Wishbones of a light electric chassis swing on rubber-like bushes, and each of their eight pivots needs an eye to hold a pair, which makes 1,600 a year. Two flanged polyurethane bushes enter from the ends, each with a barrel of 32 mm diameter and 27 mm length and a flange of 44 mm diameter and 3 mm thickness that must be backed all round; eye, flanges and a nominal 1.5 mm shim at either side fill a fork 65 mm wide, and the 12 mm plate of the wishbone's leg meets the eye from the side. A full stop presses 8.2 kN across the eye and 4.5 kN along it, outdoors in wet and salt.

A length of precision tube already has the right bore, so the eye needs only a saw. S355 welds readily to the wishbone's plate.

The fork sets the length: 65 less two shims of 1.5 mm and two flanges of 3 mm leaves 56 mm. The barrels take up 54 mm of it, and the 2 mm between them ensures that both flanges seat before the barrels touch.

The bore is 32 mm for the barrels. An outside of 44 mm backs the flanges out to their rim and gives a wall of 6 mm, enough to take the weld of a 12 mm plate along one side. Across the barrels the load is modest: 8,200 N / (32 x 54 mm) = 4.7 MPa on the bore.

The ends are cut square, since they carry the bushes' thrust: 4,500 N / 716 mm² = 6.3 MPa. No shoulder or groove is needed, as the fork traps the bushes.

The model, in CadQuery:

```python
"""Pivot tube."""

import cadquery as cq

PIVOT_L = 56
PIVOT_D = 44
BUSH_D = 32

z = -PIVOT_L / 2

result = (
    cq.Workplane("XY", origin=(0, 0, z))
    .circle(PIVOT_D / 2)
    .circle(BUSH_D / 2)
    .extrude(PIVOT_L)
)
```
